Please design the body of a fan-cooled 370 W motor. Measure along the axis from its front face.

- Stator core: steel, 110.15 mm across, from 32 to 92; it must not slip at 4.5 Nm and 110 °C.
- End shields: at 0 and 124, registers 110.98 (front) and 108.98 (rear), 3.5 long; four M5 screws each at radius 63, at top, bottom and sides.
- Terminal box: on top, centred at 40, seat 71 above the axis, four M4 on a 50 square. Its board needs two M4, 18 apart lengthwise.
- Six leads, 2.5 thick, rise between 13 and 26.
- Cowl: 138 inside, its mouth stops at 120.
- Rating plate: on one side, 67.2 out, two M3 66 apart, centred at 62.5.
- Optional feet: M6 on both sides at 32 and 80, 40 above and below the axis.

Air blown from the rear must carry off 123 W. Hosed down. 50,000 a year.

So many seats on one finned body, at 50,000 a year, point to die casting in A380. Two cores form the inside and four slides the outside. The fins on each side stand parallel to their slide and taper 2.5° to a 1.6 mm tip.

The bore steps down from 111 to 110 to 109 mm, so both registers and the core's seat are cut in one chucking. The core enters from the front and stops on a 0.5 mm shoulder at 92. At 110 H7 the seat is at least 0.10 mm tight, which lasts to about 110 °C; the wall over it is 3 mm.

Seven shield screws take steel nuts, trapped in pockets in the lugs. The top front lug is tapped, because the box's pedestal covers the place where its nut would drop in.

The pedestal is hollow, with a spine and two cross ribs for the board. Two openings of 16 × 14 mm let three leads up on each side. Low steps on two rear lugs stop the cowl.

CAD program (CadQuery, mm):

```python
"""Frame. It lies along Z with Y up, and z = 0 is its front face.

Places along the axis named _AT count from the motor's mounting face, 30 mm (FRAME_AT) in front of that.
"""

from math import cos, radians, sin, sqrt, tan
import cadquery as cq

DRAFT, CORE_DRAFT = 1.5, 3
FRAME_AT, FRAME_L, BARREL_R = 30, 124, 58
FIN_PITCH, FIN_TIP_R, FIN_TIP, FIN_DRAFT = 9.6, 66.5, 1.6, 2.5
FINS = [(k * FIN_PITCH, FIN_TIP_R) for k in (1, 2, 3)]  # offset from the middle, and radius at the tip
LOW_FIN, TALL_FIN = (4 * FIN_PITCH, 65), (40, 68.5)  # the level and the upright fin at each corner
ROOT_DIP = 0.002  # the round roots run a hair into the barrel
LUG_R, LUG_W, LUG_L, TIE_R, TIE_D, TIE_HOLE = 68, 13.5, 12.5, 63, 5, 5.5
NUT_SEAT = 6
NUT_AF = 8
NUT_H = 4.7
FOOT_AT, FOOT_W, FOOT_FACE, FOOT_Y, FOOT_TAP, FOOT_DEPTH = (62, 110), 18, 55.5, 40, 6, 10
FOOT_STEP_AT = 7.3  # a low step keeps the boss thin enough for the die
PLATE_AT = 92.5
PLATE_FACE = 67.2
PLATE_PITCH = 66
PLATE_DEPTH = 6
PEDESTAL_W, PEDESTAL_R, PEDESTAL_TOP = 64, 3, 71
HOLLOW_W, SPINE_W, CROSS_RIB_W, CROSS_RIB_L = 58, 8, 3, 24  # the cross ribs leave a duct for the leads along each wall
WAY_AT, WAY_Y, WAY_L, WAY_W = 50, 13.5, 16, 14  # a way for three leads on each side of the spine
FRONT_REGISTER, STATOR_D, REAR_REGISTER, REGISTER_L = 111, 110, 109, 3.5
CORE_AT = 62
CORE_L = 60
COWL_AT = 150
COWL_D = 140
COWL_STOP_AT = COWL_AT - 0.2
BOX_AT = 70
BOX_PITCH = 50
M4_DEPTH = 9
STUD_PITCH = 18


def turned(points):
    """A body of revolution about Z from (r, z) corners."""
    return cq.Workplane("XZ").polyline(points).close().revolve(360, (0, 0, 0), (0, 1, 0))


def radial(angle, r, z=0):
    """A place at radius r that looks outward, with its x along the motor's axis."""
    way = cq.Vector(cos(radians(angle)), sin(radians(angle)), 0)
    return cq.Location(cq.Plane(origin=way * r + cq.Vector(0, 0, z), xDir=(0, 0, 1), normal=way))


def placed(body, places):
    """Copies of a body at each of the places."""
    return cq.Workplane(obj=cq.Compound.makeCompound([s.moved(place) for place in places for s in body.solids().vals()]))


def block(length, width, radius=0):
    """The section of a rectangle, with round corners if a radius is given, for any growth of its outline."""

    def section(grow):
        outline = cq.Sketch().rect(length + 2 * grow, width + 2 * grow)
        return outline.vertices().fillet(radius + grow).reset() if radius else outline

    return section


def drafted(section, amount, draft, places):
    """A section extruded at each of the places; it narrows with a positive draft."""
    grow = -abs(amount) * tan(radians(draft))
    near, far = [sorted(section(g), key=lambda face: face.Center().y) for g in (0, grow)]
    bodies = [
        cq.Solid.makeLoft([a.outerWire(), b.outerWire().translate(cq.Vector(0, 0, amount))])
        for a, b in zip(near, far)
    ]
    return placed(cq.Workplane(obj=cq.Compound.makeCompound(bodies)), places)


def tapped(d, pitch, depth):
    """The room of a blind thread below z = 0: drilled two pitches deeper, and ending in the drill's point."""
    r, floor = (d - pitch) / 2, -depth - 2 * pitch
    return turned([(0, 0), (d / 2, 0), (d / 2, -depth), (r, -depth), (r, floor), (0, floor - r * tan(radians(31)))])


def fin_root(offset, tip, side, radius=1):
    """The round root on one side of a fin: its start, middle and end, and a point inside the barrel."""
    draft = radians(FIN_DRAFT)
    across = cq.Vector(sin(draft), side * cos(draft), 0)
    along = cq.Vector(cos(draft), -side * sin(draft), 0)
    reach = across.dot(cq.Vector(tip, offset + side * FIN_TIP / 2, 0)) + radius
    centre = across * reach + along * sqrt((BARREL_R + radius - ROOT_DIP) ** 2 - reach**2)
    out = centre.normalized()
    points = [centre - across * radius, centre - (across + out).normalized() * radius, centre - out * radius, out * (BARREL_R - 1.5)]
    return [(p.x, p.y) for p in points]


def fin(offset, tip_r):
    """The section of a fin that points along +X: tapered for the slide, with a round tip and round roots."""
    tip = sqrt(tip_r**2 - offset**2) - FIN_TIP / 2
    left, right = fin_root(offset, tip, 1), fin_root(offset, tip, -1)
    return (
        cq.Workplane()
        .moveTo(tip, offset + FIN_TIP / 2)
        .lineTo(*left[0])
        .threePointArc(left[1], left[2])
        .lineTo(*left[3])
        .lineTo(*right[3])
        .lineTo(*right[2])
        .threePointArc(right[1], right[0])
        .lineTo(tip, offset - FIN_TIP / 2)
        .threePointArc((tip + FIN_TIP * 0.47, offset), (tip, offset + FIN_TIP / 2))
        .close()
    )


def fins(sides, start, end):
    """Fins in mirrored pairs on each side {angle: fins}, between two places on the frame, with sloping ends."""
    ribs = []
    for angle, rows in sides.items():
        for offset, tip_r in rows:
            for side in (-1, 1) if offset else (1,):
                rib = fin(side * offset, tip_r).extrude(end - start + 2).translate((0, 0, start - 1))
                ribs.append(rib.rotate((0, 0, 0), (0, 0, 1), angle).val())
    inner, outer = BARREL_R - 1, BARREL_R + 11
    room = turned([(0, start), (inner, start), (outer, start + 10), (outer, end - 4.5), (inner, end), (0, end)])
    return cq.Workplane(obj=cq.Compound.makeCompound(ribs)).intersect(room, clean=False)


ON_PEDESTAL = cq.Location(cq.Plane(origin=(0, PEDESTAL_TOP, BOX_AT - FRAME_AT), xDir=(0, 0, 1), normal=(0, 1, 0)))
FOOT_HOLES = [radial(a, FOOT_FACE, z - FRAME_AT) * cq.Location((0, y, 0)) for a in (0, 180) for z in FOOT_AT for y in (-FOOT_Y, FOOT_Y)]
PLATE_HOLES = [radial(180, PLATE_FACE, PLATE_AT - FRAME_AT + side * PLATE_PITCH / 2) for side in (-1, 1)]
BOX_HOLES = [(x, y) for x in (-BOX_PITCH / 2, BOX_PITCH / 2) for y in (-BOX_PITCH / 2, BOX_PITCH / 2)]
BOARD_HOLES = [(-STUD_PITCH / 2, 0), (STUD_PITCH / 2, 0)]
NUT_LUGS = [(a, 0, 1) for a in (0, 180, 270)] + [(a, FRAME_L, -1) for a in (0, 90, 180, 270)]  # angle, end face, way inward
LUG_HOLES = [cq.Location((0, 0, 0), (0, 0, 1), a) * cq.Location((TIE_R, 0, end)) for a, end, way in NUT_LUGS]
TOP_TIE, TOP_TIE_DEPTH = cq.Location((0, TIE_R, 0), (1, 0, 0), 180), 13.5  # the lug in front of the pedestal is tapped
STATOR_STOP = CORE_AT + CORE_L - FRAME_AT
FRAME_BORE = [(FRONT_REGISTER / 2 + 0.3, 0), (FRONT_REGISTER / 2, 0.3), (FRONT_REGISTER / 2, REGISTER_L + 1), (STATOR_D / 2, REGISTER_L + 3),
              (STATOR_D / 2, STATOR_STOP), (REAR_REGISTER / 2, STATOR_STOP)]  # register, stator seat and its shoulder

start, end = 2.5, FRAME_L - 1.5
frame = (
    cq.Workplane()
    .circle(BARREL_R)
    .extrude(FRAME_L)
    .union(fins({0: [*FINS, LOW_FIN], 90: [TALL_FIN], 180: [*FINS, LOW_FIN], 270: [*FINS, TALL_FIN]}, start, end), clean=False)
    .union(fins({90: FINS}, BOX_AT - FRAME_AT, end), clean=False)
    .union(fins({angle: [(0, FIN_TIP_R)] for angle in (0, 90, 180, 270)}, 20, FRAME_L - 19), clean=False)
)


# Pedestal: hollow, with a spine and two cross ribs that carry the terminal board
def hollow(grow):
    """The section of the pedestal's hollow, for any growth of its outline."""
    boss = BOX_PITCH / 2 + 4 / sqrt(2)
    return (
        cq.Sketch()
        .rect(HOLLOW_W + 2 * grow, HOLLOW_W + 2 * grow)
        .push([(boss, boss), (-boss, -boss)])  # bosses for the box's screws, tied into the corners
        .slot(8, 7.4 - 2 * grow, 45, mode="s")
        .reset()
        .push([(boss, -boss), (-boss, boss)])
        .slot(8, 7.4 - 2 * grow, -45, mode="s")
        .reset()
        .vertices("<X or >X or <Y or >Y")
        .fillet(0.8 + grow)
        .reset()
        .rect(PEDESTAL_W, SPINE_W - 2 * grow, mode="s")
        .push(BOARD_HOLES)
        .slot(CROSS_RIB_L - CROSS_RIB_W, CROSS_RIB_W - 2 * grow, 90, mode="s")
        .reset()
    )


frame = frame.union(drafted(block(PEDESTAL_W, PEDESTAL_W, PEDESTAL_R), -25, -DRAFT, [ON_PEDESTAL]), clean=False)
barrel = cq.Workplane().circle(BARREL_R + 0.3).extrude(FRAME_L)
frame = frame.cut(drafted(hollow, -24, DRAFT, [ON_PEDESTAL]).cut(barrel, clean=False), clean=False)
core = turned([(0, 0), (1.6, 0), (1.2, -15), (0, -15)])
frame = frame.cut(placed(core, [ON_PEDESTAL * cq.Location((x, y, 0)) for x, y in BOX_HOLES]), clean=False)  # the bosses are cored
ways = [ON_PEDESTAL * cq.Location((WAY_AT - BOX_AT, side * WAY_Y, -10)) for side in (-1, 1)]  # two ways for the leads
frame = frame.cut(drafted(block(WAY_L, WAY_W, 3), -14, CORE_DRAFT, ways), clean=False)

# Lugs, with pockets that keep the nuts from turning
lug_places = [radial(angle, LUG_R, end) for angle, end, way in [*NUT_LUGS, (90, 0, 1)]]
lugs = drafted(block(2 * LUG_L, LUG_W, 1), -12, -DRAFT, lug_places)
lugs = lugs.intersect(cq.Workplane().circle(2 * BARREL_R).extrude(FRAME_L), clean=False)  # flush with the end faces
frame = frame.union(lugs, clean=False)
low, high = FRAME_L - LUG_L + 0.2, COWL_STOP_AT - FRAME_AT  # steps on two lugs stop the cowl at its screw holes
stops = [radial(angle, COWL_D / 2, (low + high) / 2) for angle in (90, 270)]
frame = frame.union(drafted(block(high - low, LUG_W - 0.4, 0.8), -2.5, -DRAFT, stops), clean=False)
for at, length, width in [(NUT_SEAT + NUT_H / 2 + 0.1, NUT_H + 0.2, NUT_AF + 0.1), (LUG_L, 6, TIE_HOLE)]:
    pockets = [radial(angle, BARREL_R + 0.2, end) * cq.Location((way * at, 0, 0)) for angle, end, way in NUT_LUGS]
    frame = frame.cut(drafted(block(length, width), 12, -1, pockets), clean=False)

# Stepped bosses for optional feet, and two posts for the rating plate
feet = drafted(block(FOOT_W, 16), TALL_FIN[0] - FOOT_FACE, -DRAFT, FOOT_HOLES)  # a slit parts it from the fin beside it
frame = frame.union(feet, clean=False)
steps = [
    radial(a, FOOT_FACE - 3, z - FRAME_AT) * cq.Location((0, outward * (FOOT_Y + FOOT_STEP_AT), 0))
    for a in (0, 180) for z in FOOT_AT for outward in (-1, 1)
]
frame = frame.union(drafted(block(FOOT_W - 0.4, 5), TALL_FIN[0] - FOOT_FACE + 3, -DRAFT, steps), clean=False)
frame = frame.union(drafted(lambda grow: cq.Sketch().circle(3.5 + grow), -11, -DRAFT, PLATE_HOLES), clean=False)

# Machining
bore = turned([(0, 0), *FRAME_BORE, (REAR_REGISTER / 2, FRAME_L - 0.3), (REAR_REGISTER / 2 + 0.3, FRAME_L), (0, FRAME_L)])
frame = (
    frame.cut(bore, clean=False)
    .cut(placed(cq.Workplane().circle(TIE_HOLE / 2).extrude(NUT_SEAT + 1, both=True), LUG_HOLES), clean=False)
    .cut(placed(tapped(FOOT_TAP, 1, FOOT_DEPTH), FOOT_HOLES), clean=False)
    .cut(placed(tapped(3, 0.5, PLATE_DEPTH), PLATE_HOLES), clean=False)
    .cut(placed(tapped(4, 0.7, M4_DEPTH), [ON_PEDESTAL * cq.Location((x, y, 0)) for x, y in BOX_HOLES + BOARD_HOLES]), clean=False)
    .cut(placed(tapped(TIE_D, 0.8, TOP_TIE_DEPTH), [TOP_TIE]), clean=False)
)

result = frame
```
